Lid of a cheap toy quadcopter; 100,000 a year. Millimetres; heights from the seam, places from the motors' centre.
- Matches the lower shell's rim: body 22.6 ahead to 31.4 behind, 27 wide; four diagonal arms, 8.2 wide at the neck, 12.8 at the heads.
- Nose lens 7.4 wide, from 20.7 to 23.6 ahead, top at the seam: run on over it to 24.5 ahead, and keep it down.
- Motors 7 across at (±35, ±35), tops at +3.2: stop them turning (1.9 mN m) or rising, and let air past.
- Sockets 3.0 across, floors at -1.1, 20 out on the diagonals; 1.4 x 5 screws from below, heads at -2.0.
- Countersinks 2.9 across, 56.9 out; 1.4 x 6 screws, heads at -3.3.
- Lights 30.5 out, tops at +0.1: keep down.
- Battery socket 6.6 wide, top at +2.8, mouth 30.3 behind: keep down; pass a 5 x 2.8 plug at +0.8.
- Electronics reach +7.8.
- Blades sweep above +7, 27.5 round each motor.
- Mark each arm for one of two propeller hands.
- Tools open straight.

Everything this lid touches lies below it, so its fittings can point down and leave a straight-opening mould. I mould it in ABS with 0.9 mm walls: light, stiff and tough enough for a toy. The arms' hollows run on to 8.4 mm beyond the motors, which leaves a 2.8 mm boss round each screw, joined to the end wall. If they ended at 6.2, each tip would be solid round its screw: up to 2.6 mm thick, nearly three times the wall, so it would sink and slow the moulding. Behind the 4 mm blends at the arms' roots, the hollows' corners are blended by 4.9 mm, which keeps the wall at 0.9. Left sharp, they would make it up to about 3 mm thick behind the rear arms, and it would sink there as well. The nose stays solid, about 2 mm thick, to close over the lens, and may show a slight sink.

An 8 mm opening over each motor leaves 0.5 mm of air all round. Four claws, 1.6 mm wide, reach into it. Each has a knife edge that the can crushes, 0.1 mm across the pair, which resists turning. A lip laps over the can's face with 0.1 mm of float, so the motor stays in even if the grip relaxes.

The root bosses are 2.9 mm spigots with chamfered ends. They enter the 3.0 mm sockets and locate the shell while taking the screws. At the tips, small cones centre in the countersinks. Posts stop 0.1 mm above the lights, and a rib across the tail does the same for the battery socket. One or two raised pips on each arm show the propeller's hand.

The part in build123d (millimetres):

```python
"""Upper shell. z = 0 lies 15.5 below the seam, and the nose points to -y.

Places named U run outward along an arm from its motor, which stands 49.5 from the motors' centre.
"""

import functools
import math
from itertools import accumulate
from build123d import *

MOTOR_PITCH = 70
ARM_REACH = MOTOR_PITCH / math.sqrt(2)
CLOCKWISE, ANTICLOCKWISE = -1, 1
ROTORS = {  # direction of the arm, sense from above, direction of the first blade
    "front left": (-45, CLOCKWISE, 50),
    "rear left": (45, ANTICLOCKWISE, -13),
    "rear right": (135, CLOCKWISE, 65),
    "front right": (225, ANTICLOCKWISE, 42),
}
ARMS = [Rot(0, 0, angle) * Pos(ARM_REACH, 0, 0) for angle, _, _ in ROTORS.values()]
ABOVE, BELOW = 1, -1
SEAM = 15.5
WALL, RIB = 0.9, 0.9
DRAFT = 2
BOSS_DRAFT = 0.7
PLAY, LEAD_IN = 0.1, 0.3  # the usual gap on each side, and the size of a lead-in; the spigots and the tips' cones have half the gap
FUSELAGE = [
    (-24.5, 2.6, 1.2, 7.6, 2.4, 2.8),
    (-23.5, 4.4, 2.1, 8.4, 2.2, 2.7),
    (-21.5, 6.5, 3.6, 9.1, 2.1, 2.4),
    (-18, 9.2, 6.1, 9.6, 2.0, 2.2),
    (-14, 11.4, 8.2, 9.6, 2.0, 2.3),
    (-7, 13.2, 10.0, 8.2, 2.0, 2.4),
    (2, 13.6, 10.6, 5.8, 2.1, 2.6),
    (10, 13.2, 10.5, 3.6, 2.2, 3.0),
    (17, 12.0, 10.0, 2.5, 2.3, 3.4),
    (24, 9.8, 8.8, 2.4, 2.4, 3.6),
    (29, 7.4, 6.9, 2.4, 2.6, 3.6),
    (31.5, 5.4, 4.8, 2.3, 2.8, 3.6),
]
NOSE_TIP, TAIL_END = FUSELAGE[0][0], FUSELAGE[-1][0]
NOSE_ROOM = -22  # where the canopy's hollow begins
CHIN_Y, CHIN_SLOPE = -22.6, 10  # the lower shell's flat chin, at the seam
HEAD_HALF, HEAD_TIP, HEAD_TOP, HEAD_DEEP = 6.4, 9.5, 19.4, 2.8
HEAD_HIGH = HEAD_TOP - SEAM
HEAD_ROUNDING = [(0, 0, 5), (24, 0, 5), (45, 0, 5), (60, 0.2, 4.4), (72, 0.5, 3.6), (83, 1.2, 3)]  # angle, drop, fullness
ARM = [
    (-41, 8.4, 6.4, 3.6, 2.4, 2.8),
    (-34, 7.6, 5.2, 3.4, 2.4, 2.8),
    (-28, 5.9, 4.1, 3.1, 2.5, 2.8),
    (-21, 4.5, 3.1, 2.9, 2.6, 3.0),
    (-14, 4.1, 2.7, 2.9, 2.8, 3.0),
    (-9, 4.9, 3.3, 2.9, 3.4, 3.2),
    (-4, 6.1, HEAD_HIGH, HEAD_DEEP, 4.6, 3.4),
    *[
        (HEAD_TIP * math.sin(math.radians(a)), HEAD_HALF * math.cos(math.radians(a)), HEAD_HIGH - drop, HEAD_DEEP, n, 3.4)
        for a, drop, n in HEAD_ROUNDING
    ],
]
ROOT_BLEND = 4
ARM_ROOM = {ABOVE: 8.4, BELOW: 1.8}  # where each half's hollow ends; the upper one runs on round the screw's boss
MOTOR_D = 7
MOTOR_L = 16
MOTOR_SEAT = 2.7
MOTOR_TOP = MOTOR_SEAT + MOTOR_L
OPENING_D = 8  # in the arm's head: the propeller's wash runs down through it, round the motor's can
CLAWS, CLAW_W, CLAW_Z, CLAW_LIP_D = 4, 1.6, 16.4, 5.8  # they grip the can's top and lap over its face
CRUSH_R, CRUSH = 0.3, 0.1  # a knife edge on each claw, which the can crushes by so much across
PILOT_D = 1.1
CLEAR_D = 1.6
BOSS_D = 2.9
ROOT_SCREW_L = 5
POD_SCREW_L = 6
TIP_ROOM = 0.6
ROOT_SCREW_U = -29.5
ROOT_SCREW_Z = 13.5
ROOT_SEAT = ROOT_SCREW_Z + WALL
POD_SCREW_U, POD_SCREW_Z, REGISTER_D, REGISTER_H = 7.4, 12.2, 2.8, 0.4
SADDLE_Z, SADDLE_BACK = (11.6, 14), 3.2
PIPS = {CLOCKWISE: 1, ANTICLOCKWISE: 2}
PIP_D = 0.9
PIP_H = 0.2
PIP_PITCH = 1.6
ARM_PIP_U = -6.5
BOARD_W = 22
POST_D = 1.4
SOCKET_W = 6.6
SOCKET_L = 8
SOCKET_H = 4
SOCKET_Z = 16.3
PLUG_W = 5
PLUG_H = 2.8
SOCKET_Y = TAIL_END - WALL - 3 * PLAY  # its mouth
LIGHT_BODY = (3.3, 2.4, 1.4)
LIGHT_U = -19
LIGHT_Z = 14.2
CHIN = Pos(0, CHIN_Y, SEAM) * Rot(CHIN_SLOPE, 0, 0)  # x across the chin, y into the nose


def tan(degrees):
    return math.tan(math.radians(degrees))


def on_arms(u, z=0):
    return [place * Pos(u, 0, z) for place in ARMS]


def row_at(rows, x):
    """The row at x, on curves that pass through the given rows and never overshoot them."""
    rates = [[(q - p) / (b[0] - a[0]) for p, q in zip(a, b)] for a, b in zip(rows, rows[1:])]
    inner = [[2 * p * q / (p + q) if p * q > 0 else 0 for p, q in zip(a, b)] for a, b in zip(rates, rates[1:])]
    slopes = [rates[0], *inner, rates[-1]]
    k = max(0, min(sum(row[0] <= x for row in rows) - 1, len(rows) - 2))
    h = rows[k + 1][0] - rows[k][0]
    t = (x - rows[k][0]) / h
    return [
        (1 + 2 * t) * (1 - t) ** 2 * a + t * (1 - t) ** 2 * h * p + t * t * (3 - 2 * t) * b + t * t * (t - 1) * h * q
        for a, b, p, q in zip(rows[k], rows[k + 1], slopes[k], slopes[k + 1])
    ]


def stations(rows, start, end, count):
    """Places from start to end, evenly spaced along the outline that the rows draw."""
    fine = [row_at(rows, start + (end - start) * k / 300) for k in range(301)]
    run = [0, *accumulate(math.dist(a[:3], b[:3]) for a, b in zip(fine, fine[1:]))]
    along = [(length, row[0]) for length, row in zip(run, fine)]
    return [row_at(along, run[-1] * k / (count - 1))[1] for k in range(count)]


def arch(x, half, high, n, side, past=0.4):
    """Half a superellipse across x, on one side of the seam and with draft; its ends run past the seam."""
    rise, lean = high + past, tan(DRAFT) * (high + past)
    half = (half + lean * past / rise) / (1 - (past / rise) ** n) ** (1 / n)
    points = []
    for k in range(13):
        c, s = math.cos(k * math.pi / 12), abs(math.sin(k * math.pi / 12))
        r = (abs(c) ** n + s**n) ** (-1 / n)
        points.append(Vector(x, (half - lean * r * s) * r * c, SEAM + side * (rise * r * s - past)))
    ends = [Vector(0, -lean, way * side * rise) * (math.pi / 12) for way in (1, -1)]
    curve = Edge.make_spline(points, ends, parameters=list(range(13)), scale=False)
    return Wire([curve, Edge.make_line(points[-1], points[0])])


def half_body(rows, side, wall, start, end):
    """The smooth solid through the rows on one side of the seam; with a wall, the room inside it."""
    high, full = (2, 4) if side == ABOVE else (3, 5)
    sections = []
    for x in stations(rows, start, end, 24):
        row, before, after = row_at(rows, x), row_at(rows, x - 0.1), row_at(rows, x + 0.1)
        half, rise = (row[i] - wall * math.hypot(1, (after[i] - before[i]) / 0.2) for i in (1, high))
        sections.append(arch(x, half, rise, row[full], side))
    rim = Plane.XY.offset(SEAM - side * wall / 4)
    return Solid.make_loft(sections).split(rim, Keep.TOP if side == ABOVE else Keep.BOTTOM)


@functools.cache
def fuselage(side, wall=0):
    start = NOSE_TIP + wall / WALL * (NOSE_ROOM - NOSE_TIP if side == ABOVE else WALL)
    solid = half_body(FUSELAGE, side, wall, start, TAIL_END).rotate(Axis.Z, 90)
    solid = solid.split(Plane((0, TAIL_END - PLAY - wall, SEAM), z_dir=(0, 1, side * tan(1))), Keep.BOTTOM)
    return solid if side == ABOVE else solid.split(Plane(CHIN * Pos(0, wall, 0) * Rot(-90, 0, 0)), Keep.TOP)


@functools.cache
def arm(side, wall=0):
    tip = ARM[-1][0]
    end = tip + (ARM_ROOM[side] - tip) * math.sqrt(wall / WALL)
    solid = half_body(ARM, side, wall, ARM[0][0], end)
    solid = solid.split(Plane((end - PLAY / 2, 0, SEAM), z_dir=(1, 0, side * tan(1))), Keep.BOTTOM)
    if side == BELOW and not wall:  # the flat seat of the guard's saddle
        corner = Plane((SADDLE_BACK - PLAY, -HEAD_TIP, 0))
        solid = solid.cut(Solid.make_box(HEAD_TIP, 2 * HEAD_TIP, SADDLE_Z[1], corner))
    return solid


def airframe(side, wall=0):
    """The fuselage with its four arms blended into it; with a wall, the room inside it, whose blends keep that wall."""
    arms = [place * arm(side, wall) for place in ARMS]
    whole = fuselage(side, wall).fuse(*arms)
    roots = [edge for edge in new_edges(fuselage(side, wall), *arms, combined=whole) if edge.bounding_box().size.Z > WALL]
    return whole.fillet(ROOT_BLEND + wall, roots)


def post(d, z0, z1):
    """A round boss or hole, d across at z0, that widens by its draft toward z1."""
    way = Plane((0, 0, z0), z_dir=(0, 0, z1 - z0))
    return Solid.make_cone(d / 2, d / 2 + tan(BOSS_DRAFT) * abs(z1 - z0), abs(z1 - z0), way)


def cone(d0, d1, z0, z1):
    """A lead-in, d0 across at z0 and d1 at z1."""
    return Solid.make_cone(d0 / 2, d1 / 2, abs(z1 - z0), Plane((0, 0, z0), z_dir=(0, 0, z1 - z0)))


def pilot(z0, z1):
    """The hole of a thread-forming screw, from its mouth at z0 to z1."""
    mouth = cone(CLEAR_D, PILOT_D, z0, z0 + math.copysign(LEAD_IN, z1 - z0))
    return post(PILOT_D - tan(BOSS_DRAFT) * abs(z1 - z0), z1, z0).fuse(mouth)


def block(width, y0, y1, z0, z1):
    """A box that is centred on x = 0."""
    return Solid.make_box(width, y1 - y0, z1 - z0, Plane((-width / 2, y0, z0)))


def motor_claw():
    """It comes down over the can's top with a lead-in; its crushed edge keeps the can from turning, and its lip from rising."""
    r, back, lip = MOTOR_D / 2 + PLAY, OPENING_D / 2 + WALL * 0.7, MOTOR_TOP + PLAY
    with BuildPart() as claw:
        with BuildSketch(Plane.XZ):
            Polygon(
                (r, CLAW_Z), (back, CLAW_Z), (back, lip), (back - 2 * LEAD_IN, HEAD_TOP - PLAY / 2),
                (CLAW_LIP_D / 2, HEAD_TOP - PLAY / 2), (CLAW_LIP_D / 2, lip), (r, lip), align=None,
            )
        extrude(amount=CLAW_W / 2, both=True)
        with BuildSketch(Plane.XY.offset(CLAW_Z)):
            with Locations(((MOTOR_D - CRUSH) / 2 + CRUSH_R, 0)):
                RegularPolygon(CRUSH_R, 3, rotation=180)
        extrude(amount=lip - CLAW_Z)
        add(cone(2 * (r + LEAD_IN), 2 * (r - LEAD_IN), CLAW_Z, CLAW_Z + 3 * LEAD_IN), mode=Mode.SUBTRACT)
    return claw.part


def pip():
    """It stands on z = 0, and its root reaches into the wall."""
    return cone(PIP_D + PIP_H, PIP_D - PIP_H, -PIP_H / 2, PIP_H)


def socket_room():
    half = SOCKET_H / 2 + PLAY
    return block(SOCKET_W + 2 * PLAY, SOCKET_Y - SOCKET_L - PLAY, SOCKET_Y + PLAY, SOCKET_Z - half, SOCKET_Z + half)


def socket_lead_in(z):
    """The flare of the socket's seat, at its mouth's height z."""
    with BuildPart() as flare:
        with BuildSketch(Plane.XY.offset(z)):
            with Locations((0, SOCKET_Y - SOCKET_L - PLAY - LEAD_IN)):
                Rectangle(SOCKET_W + 2 * (PLAY + LEAD_IN), SOCKET_L - WALL, align=(Align.CENTER, Align.MIN))
        extrude(amount=2 * LEAD_IN, both=True, taper=30)
    return flare.part


def plug_window():
    half = PLUG_H / 2 + 2 * PLAY
    return block(PLUG_W + 4 * PLAY, SOCKET_Y - WALL, TAIL_END + WALL, SOCKET_Z - half, SOCKET_Z + half)


with BuildPart() as shell:
    add(airframe(ABOVE))
    add(airframe(ABOVE, WALL), mode=Mode.SUBTRACT)

    # The openings over the motors, and the claws in them
    with Locations(*ARMS):
        add(Solid.make_cylinder(OPENING_D / 2, HEAD_TOP, Plane.XY.offset(SEAM)), mode=Mode.SUBTRACT)
        add([motor_claw().rotate(Axis.Z, (k + 0.5) * 360 / CLAWS) for k in range(CLAWS)])

    # The bosses at the arms' roots are the spigots that locate the shells; a cone centres each tip
    with Locations(*on_arms(ROOT_SCREW_U)):
        add(post(BOSS_D, ROOT_SEAT + LEAD_IN, SEAM + row_at(ARM, ROOT_SCREW_U)[2] - WALL / 2))
        add(cone(BOSS_D - 2 * LEAD_IN, BOSS_D, ROOT_SEAT, ROOT_SEAT + LEAD_IN))
        add(pilot(ROOT_SEAT, ROOT_SCREW_Z + ROOT_SCREW_L + TIP_ROOM), mode=Mode.SUBTRACT)
    with Locations(*on_arms(POD_SCREW_U)):
        add(post(REGISTER_D, SEAM, HEAD_TOP - WALL * 0.7))
        add(cone(REGISTER_D - 2 * REGISTER_H, REGISTER_D, SEAM - REGISTER_H, SEAM))
        add(pilot(SEAM - REGISTER_H, POD_SCREW_Z + POD_SCREW_L + TIP_ROOM), mode=Mode.SUBTRACT)

    # Posts that keep the lights in their seats
    with Locations(*on_arms(LIGHT_U)):
        add(post(POST_D, LIGHT_Z + LIGHT_BODY[2] + PLAY, SEAM + row_at(ARM, LIGHT_U)[2] - WALL / 2))

    # Pips that tell each arm's hand
    for place, (_, sense, _) in zip(on_arms(ARM_PIP_U, SEAM + row_at(ARM, ARM_PIP_U)[2] - PLAY / 2), ROTORS.values()):
        with Locations(place), GridLocations(0, PIP_PITCH, 1, PIPS[sense]):
            add(pip())

    # A rib across the tail holds the power socket down
    with BuildSketch(Plane.XY.offset(SOCKET_Z + SOCKET_H / 4), mode=Mode.PRIVATE) as rib:
        with Locations((0, SOCKET_Y - SOCKET_L / 2)):
            Rectangle(BOARD_W, RIB)
    add(extrude(rib.sketch, amount=SEAM, taper=-BOSS_DRAFT, mode=Mode.PRIVATE) & fuselage(ABOVE, WALL / 2))
    add([socket_room(), socket_lead_in(SOCKET_Z + SOCKET_H / 4), plug_window()], mode=Mode.SUBTRACT)

result = shell.part
```
